Design the upright eye for the steadying line at an underwater vehicle's bow.

- It stands on the middle of a titanium base, 110 mm long and 92 mm wide, in line with the vehicle.
- Two M12 bolt heads on the base, 21 mm over corners, stand 28 mm to each side of the eye's middle plane and must stay free for a spanner.
- It takes a shackle with a 16 mm pin.
- Worst pull: the vehicle's weight once, 6.6 kN, in the eye's own plane; or 2 kN sideways.
- It is wet with sea water, then dries on deck, for years.
- 12 a year.

The base is titanium, so grade 2 titanium lets the eye be welded to it and needs no protection from sea water. The shape is flat: a laser cuts it from 10 mm plate.

The hole is 30 mm, roomy for the 16 mm pin, centred 26 mm above the base. Round it the rim is at least 9.8 mm wide: 6,600 / (2 × 9.8 × 10) = 34 MPa in shear. The flanks widen from the crown to a 76 mm foot, which gives a long weld and room for it at both ends of the base.

A sideways pull is harder on a plate. 2 kN at the top of the hole bends the metal beside the hole most, 19 mm lower: 38 N m over 30 × 10² / 6 = 500 mm³ is 76 MPa. At 10 mm thick the eye also stays well clear of the bolt heads.

The part in CadQuery (millimetres):

```python
"""Forward eye, drawn lying flat: x runs along the base, y up from its top face, and z through the eye's thickness."""

import math

import cadquery as cq

BASE_T = 10
SHACKLE_D = 30
EYE_H = 28
EYE_R = 24
EYE_FOOT = 42

crown_x = EYE_R * math.cos(math.radians(25))
crown_y = EYE_H + EYE_R * math.sin(math.radians(25))

result = (
    cq.Workplane("XY")
    .moveTo(crown_x, crown_y)
    .threePointArc((0, EYE_H + EYE_R), (-crown_x, crown_y))
    .lineTo(-EYE_FOOT + 4, 4)
    .lineTo(-EYE_FOOT + 4, 0)
    .lineTo(EYE_FOOT - 4, 0)
    .lineTo(EYE_FOOT - 4, 4)
    .close()
    .moveTo(0, EYE_H - 2)
    .circle(SHACKLE_D / 2)
    .extrude(BASE_T)
)
```
